- Running sleeve of a small wheel roller, between a steel pin and a soft, grippy tread. The tread must not rub on anything but the floor.
- 240,000 needed a year.
- Pin: 1.5 mm in diameter, fixed, running right through.
- ABS faces at both ends, 22.8 mm apart.
- Tread: 22.1 mm long, 10 mm in diameter in the middle and 6 mm at the ends. It must not creep along the sleeve.
- Load: up to 1.54 N across the axis, at a point that runs from one end of the tread to the other as the wheel turns, with end thrust in either direction.
- Speed up to about 900 rpm, in short runs, without maintenance or oil.

Dry running on steel and ABS points to acetal, which slides well without oil and moulds cheaply in this number.

The sleeve is 22.5 mm long, so it stands 0.2 mm proud of the tread at both ends. It touches the end faces first and keeps the soft tread off them, with 0.15 mm of play at each end. Its ends taper to 3 mm, which keeps the rubbing radius small.

The bore is 1.6 mm in the middle and opens by 0.6° toward both ends, because two core pins meet there in the mould. The roller therefore bears on the pin near its middle only while the load is there. As the load moves toward an end, the roller tips by about 0.6° and lies on that half of the bore.

Outside, the sleeve is about 3.6 mm in diameter, which leaves room for a useful thickness of tread. A collar 5 mm in diameter and 2 mm wide stops the tread creeping along it. The collar is round, so only the tread's own grip stops it turning on the sleeve.

The part in OpenSCAD (millimetres):

```openscad
// Roller core.

$fn = 96;

DRAFT = 0.6;  // degrees, on all tall moulded faces
LEAD_IN = 0.3;
ROLLER_L = 22.1;
ROLLER_BORE = 1.6;
// the roller's acetal core stands 0.2 proud of the tread at each end
CORE_D = 3.6;
CORE_L = 22.5;
CORE_NOSE_D = 3;
COLLAR_D = 5;
COLLAR_L = 2;
FIT = 0.1;
SLOPE = tan(DRAFT);

// The sleeve that runs on the pin and bears on the end faces; its round collar stops the tread creeping along it.
module roller_core() {
    end = CORE_L / 2;
    neck = COLLAR_L / 2;
    bore = ROLLER_BORE / 2 + end * SLOPE;
    half = [
        [COLLAR_D / 2, neck],
        [CORE_D / 2 + 0.1, neck],
        [CORE_D / 2, ROLLER_L / 2],
        [CORE_NOSE_D / 2, end],
        [bore + FIT, end],
        [bore, end - LEAD_IN]
    ];
    rotate_extrude()
        polygon(concat(
            [for (i = [len(half) - 1 : -1 : 0]) [half[i][0], -half[i][1]]],
            half,
            [[ROLLER_BORE / 2, 0]]
        ));
}

roller_core();
```
